When the carriage of a linear module overruns at the idler end with 25 J, a bracket on the base must stop it, first through two urethane bumpers that may be squeezed 10 mm, at about 6 kN together, then metal to metal. In mm out from the middle, along from the base's end and up from the frame, its seats are 30.5 up, between a trough that starts at ±39, its floor 22.5 up, and shoulders at ±60, with M5 threads at ±44 and ±53.5, along 63, and 5 mm dowels at ±54.5, along 52; the bumpers, 20 x 22, M4, start at ±41, along 58, up 68.5; two M5 jack screws at ±26, up 54, push the belt's tensioner with 1,100 N; the belt, 35 wide, passes from 40 to 68 up; and grease nipples at ±50, up 52.5, whose heads reach 14 outward and 32° upward, lead the carriage's face by 11.5. The foot must fit between tensioner and rails, 45 to 69 along; 400 a year, in dry air.

A blow high on a short foot tries to tip this bracket backward, and that decides its shape. The 6 kN acts 38 mm above the seats. I put the four screws in a toe in front of the posts, 17 mm from the rear edge, so they hold 6 x 38/17 = 13.4 kN, or 3.4 kN each. Under the posts their lever would be far shorter. The two dowels take the push itself.

It is milled from 6061-T6 bar. A window 40 mm wide lets the belt through, with 2.5 mm on each side. Above it a nose, 36 x 8 mm, stands 12 mm out: the bumpers' 22 mm less their 10 mm of squeeze. There the carriage meets solid metal.

At that moment the nipples would be only 0.5 mm from a plain post, so slots 14 mm wide run right through for them. The jack screws' threads use the posts' full 12 mm.

The model, in CadQuery:

```python
"""Stop bracket.

x is out from the middle and z up from the frame; y = 0 is the middle of the foot, 57 along from the base's end.
"""

import math
import cadquery as cq

AXIS_Z = 54  # the belt's middle, and the jack screws
PITCH = {3: 0.5, 4: 0.7, 5: 0.8, 6: 1.0, 8: 1.25}
TAP_DRILL = {3: 2.5, 4: 3.3, 5: 4.2, 6: 5.0, 8: 6.8}
CLEAR = {3: 3.4, 4: 4.5, 5: 5.5, 6: 6.6}
DOWEL_PRESS = 0.02
SEAT_Z = 30.5
RAIL_X = 50
RAIL_W = 20
NIPPLE_Z = 22
NIPPLE_RISE = 32  # degrees; the nipples' heads point outward and so far up
NIPPLE_ROOM, NIPPLE_ROOM_RUN = 14, 10  # width and run of the slots that keep the posts clear of the nipples in an overrun
LEDGE_L = 12
BUMPER_D = 20
BUMPER_X = 41
BUMPER_Z = 68.5
BUMPER_TAP = 7.5
WING_T = 7
WING_PLAY = 0.2
KEEL_W = 72
KEEL_Z = 24
KEEL_TOP = 33
WING_X = RAIL_X + RAIL_W / 2 - WING_PLAY
JACK_X = 26
BRACKET_L, BRACKET_TOE = 22, 10  # the screws stand in a toe, far from the edge that a blow would tip it on
BRACKET_W, BRACKET_TOP = 2 * BUMPER_X + BUMPER_D, BUMPER_Z + BUMPER_D / 2
STOP_W, STOP_H = 36, 8  # the hard stop: a nose over the belt
BRACKET_WINDOW = (40, BRACKET_TOP - STOP_H - KEEL_TOP, 4.5)  # the belt's way
STOP_Z, BRACKET_WINDOW_Z = BRACKET_TOP - STOP_H / 2, KEEL_TOP + BRACKET_WINDOW[1] / 2
BRACKET_SCREW_X, BRACKET_DOWEL_X, BRACKET_DOWEL_D = (44, 53.5), 54.5, 5
POST_FACE = BRACKET_L / 2 - BRACKET_TOE


def pair(u, v):
    return [(-u, v), (u, v)]


BRACKET_HOLES = [p for x in BRACKET_SCREW_X for p in pair(x, POST_FACE + BRACKET_TOE / 2)]
BRACKET_DOWEL_HOLES = pair(BRACKET_DOWEL_X, -BRACKET_TOE / 2)
NIPPLE_SLOTS = pair(
    RAIL_X + NIPPLE_ROOM_RUN * math.cos(math.radians(NIPPLE_RISE)) / 2,
    SEAT_Z + NIPPLE_Z + NIPPLE_ROOM_RUN * math.sin(math.radians(NIPPLE_RISE)) / 2,
)


def mirrored(half):
    """A whole outline from the corners of its +x half."""
    return half + [(-u, v) for u, v in reversed(half)]


def saddle_side(wide, top):
    """A keel under the belt, a wing that lies on the rail seat, and a post beside the belt."""
    return [(KEEL_W / 2, KEEL_Z), (KEEL_W / 2, SEAT_Z), (WING_X, SEAT_Z), (WING_X, SEAT_Z + WING_T), (wide / 2, SEAT_Z + WING_T), (wide / 2, top)]


post_face = cq.Workplane("XZ", origin=(0, POST_FACE, 0))
seat = cq.Workplane("XY", origin=(0, 0, SEAT_Z))

window = (
    cq.Workplane("XZ")
    .center(0, BRACKET_WINDOW_Z)
    .rect(BRACKET_WINDOW[0], BRACKET_WINDOW[1])
    .extrude(BRACKET_L / 2, both=True)
    .edges("|Y")
    .fillet(BRACKET_WINDOW[2])
)
above_toe = cq.Workplane("XY", origin=(0, POST_FACE + BRACKET_TOE / 2, SEAT_Z + WING_T)).box(
    BRACKET_W, BRACKET_TOE, BRACKET_TOP, centered=(True, True, False)
)
stop = post_face.center(0, STOP_Z).rect(STOP_W, STOP_H).extrude(-LEDGE_L)

# Room for two grease nipples and their heads
nipple_room = (
    cq.Workplane("XZ", origin=(0, POST_FACE, 0))
    .pushPoints(NIPPLE_SLOTS[:1])
    .slot2D(NIPPLE_ROOM_RUN + NIPPLE_ROOM, NIPPLE_ROOM, -NIPPLE_RISE)
    .pushPoints(NIPPLE_SLOTS[1:])
    .slot2D(NIPPLE_ROOM_RUN + NIPPLE_ROOM, NIPPLE_ROOM, NIPPLE_RISE)
    .extrude(BRACKET_L - BRACKET_TOE)
)


def drill(plane, points, d, depth):
    return cq.Workplane(plane.plane).pushPoints(points).circle(d / 2).extrude(depth)


bracket = (
    cq.Workplane("XZ")
    .polyline(mirrored(saddle_side(BRACKET_W, BRACKET_TOP)))
    .close()
    .extrude(BRACKET_L / 2, both=True)
    .cut(window)
    .cut(above_toe)
    .union(stop)
    .cut(nipple_room)
    .cut(drill(seat, BRACKET_HOLES, CLEAR[5], WING_T))
    .cut(drill(seat, BRACKET_DOWEL_HOLES, BRACKET_DOWEL_D - DOWEL_PRESS, WING_T))
    .cut(drill(post_face, pair(JACK_X, AXIS_Z), 5, BRACKET_L - BRACKET_TOE))  # M5
    # Blind threads, drilled three pitches deeper
    .cut(drill(post_face, pair(BUMPER_X, BUMPER_Z), TAP_DRILL[4], BUMPER_TAP + 3 * PITCH[4]))
    .cut(drill(post_face, pair(BUMPER_X, BUMPER_Z), 4, BUMPER_TAP))
)

result = bracket
```
